A refrigerant cart's compressor, about 9 kg, stands on a thin sheet floor, and this member spans between the frame rails to support that floor beneath it. With the floor's underside as zero, the rails are 31.75 mm tubes with their axes 15.9 mm down and 229 mm either side of the centreline; the floor must lie flat on rails and member alike, and two M6 bolts come down through it 195 mm either side. The compressor's centre is 80 mm left of the centreline, directly over the member, a vacuum pump below reaches up to 27.9 mm under the floor, and 2,000 carts a year are wheeled over workshop floors.

The floor needs a flat bearing face level with the tops of the rails, which a square tube gives. It is S235, 19.05 × 19.05 × 1.5 mm, sawn, then coped at both ends to the rails' 31.75 mm circle. The cope sits 6.35 mm below the tube's own axis, and this brings the top faces level. Weld beads on top are ground flush so that the floor does not rock.

The 19.05 mm height leaves 8.8 mm above the vacuum pump. Carrying the compressor alone, the tube sees 89 N × 133 mm × 293 mm / 426 mm = 8.1 N·m. Over a section modulus of about 530 mm³ that is 15 MPa, against a yield of 235 MPa, which leaves ample margin for jolts.

Two 6.6 mm holes go through both walls, so each bolt clamps the floor to the full depth of the tube.

CAD program (FreeCAD, mm):

```python
"""Cross tube. Coped to the rails and welded all round; the top beads are ground flush under the floor.
z = 0 is the tube's own axis, 9.525 below the floor's underside."""

import FreeCAD as App
import Part
from FreeCAD import Vector

UP = Vector(0, 0, 1)
FRONT = Vector(0, 1, 0)
SIDES = (-1, 1)
CLEAR = {2.5: 2.7, 3: 3.4, 4: 4.5, 5: 5.5, 6: 6.6, 8: 9, 12: 12.5}
TUBE_D = 31.75
TUBE_WALL = 1.5
TUBE_R = TUBE_D / 2
RAIL_X = 229
CROSS = 19.05
CROSS_CORNER = 2.5
CROSS_BOLT_X = 195
CROSS_END = 223


def rounded(width, radius):
    """A square bar along x with its long edges rounded."""
    bar = Part.makeBox(2 * CROSS_END, width, width, Vector(-CROSS_END, -width / 2, -width / 2))
    return bar.makeFillet(radius, [e for e in bar.Edges if e.BoundBox.XLength > CROSS_END])


tube = rounded(CROSS, CROSS_CORNER).cut(rounded(CROSS - 2 * TUBE_WALL, CROSS_CORNER - TUBE_WALL))
for s in SIDES:
    tube = tube.cut(Part.makeCylinder(TUBE_R, CROSS, Vector(s * RAIL_X, -CROSS / 2, CROSS / 2 - TUBE_R), FRONT))
    tube = tube.cut(Part.makeCylinder(CLEAR[6] / 2, CROSS, Vector(s * CROSS_BOLT_X, 0, -CROSS / 2), UP))

result = tube
Part.show(result)
```
